This bracket holds the tail of a servo in a small indoor robot arm and joins it to the elbow; 500 are needed a year. Measured from the servo's shaft axis and the middle of its height, the case is 20 mm wide, 40.5 mm high between its two shaft faces, and ends 30 mm behind the shaft. Tapping screws of 2 mm enter one shaft face 27.5 mm back on the centre line and 20.5 mm back at 7.5 mm either side, and the other face 28 mm back at 7.5 mm either side; another bracket reaches 15.5 mm back. The elbow piece bears on a flat face 37 mm behind the shaft, with four M2 screws on a 10 mm square round an 8 mm hole. Other catalogue brackets use M2 pairs 14 mm apart across the width, 9.5 and 14 mm either side of the middle. A blocked elbow puts 1.47 N m on the bracket, pulling at one shaft face and pushing at the other.

The case is held on two opposite faces and the load arrives on a third, so a U of sheet does the job: 1.5 mm aluminium 5052-H32, laser-cut with all its holes and bent twice. Its cheeks stand 40.7 mm apart, which gives 0.1 mm of play a side for sliding the servo in; the screws then draw them shut. They end 18 mm behind the shaft, 2.5 mm short of the other bracket.

Both cheeks carry the holes for both faces, so the cradle fits either way round. Behind the case 5.5 mm stays free for nuts and screw ends.

At 1.47 N m each cheek pulls or pushes with 1470 / 42.2 = 35 N. At the screws, 16 mm inward, the web is 15.6 mm wide between holes and sees about 96 MPa, half of yield. The eight outer holes serve the other brackets.

The model, in CadQuery:

```python
"""Forearm cradle."""

import cadquery as cq

CASE_W = 20
CASE_H = 40.5
CASE_R = 1.5
POST_Y = 7.5
POST_FAR = -28
DRIVE_HOLES = [(-27.5, 0), (-20.5, POST_Y), (-20.5, -POST_Y)]
FAR_HOLES = [(POST_FAR, POST_Y), (POST_FAR, -POST_Y)]
DISC_CIRCLE = 14
SHEET = 1.5
M2_CLEAR = 2.2
FIT = 0.1  # play of each cheek on the case, which the screws draw shut
CASE_SPAN = CASE_H + 2 * FIT
CRADLE_WEB, CRADLE_TIP = 37, -18
WEB_HOLE, WEB_SCREWS = 8, (DISC_CIRCLE / 2, -DISC_CIRCLE / 2)
WEB_SQUARE = [(y, z) for y in (5, -5) for z in (5, -5)]  # four holes, a square of 10
SHOULDER_OFFSET = 14
WEB_SPARE = [(y, side * z) for y in WEB_SCREWS for side in (1, -1) for z in (9.5, SHOULDER_OFFSET)]  # in every cradle, for other brackets


def channel(inside, width, t):
    """The closed section of a folded strip; the outline of the cheeks cuts the U from it."""
    outer = cq.Workplane("XY").box(inside[0] + 2 * t, width, inside[1] + 2 * t).edges("|Y").fillet(2 * t)
    hollow = cq.Workplane("XY").box(inside[0], width, inside[1]).edges("|Y").fillet(t)
    return outer.cut(hollow)


def web_pattern(plane, holes):
    """Screw holes round the centre hole of the common bracket pattern."""
    return plane.circle(WEB_HOLE / 2).pushPoints(holes).circle(M2_CLEAR / 2)


web_holes = WEB_SQUARE

inner = CRADLE_WEB - SHEET
cheek = (
    cq.Workplane("XY")
    .center(CRADLE_TIP - CRADLE_WEB / 2, 0)
    .rect(CRADLE_WEB, CASE_W)
    .extrude(CASE_H, both=True)
    .edges("|Z and >X")
    .fillet(CASE_R)
    .faces(">Z")
    .workplane(origin=(0, 0, 0))
    .pushPoints(DRIVE_HOLES + FAR_HOLES)
    .hole(M2_CLEAR)
)
web = cq.Workplane("YZ", origin=(-CRADLE_WEB, 0, 0))

result = (
    channel((2 * inner, CASE_SPAN), CASE_W, SHEET)
    .intersect(cheek)
    .cut(web_pattern(web, web_holes + WEB_SPARE).extrude(SHEET))
)
```
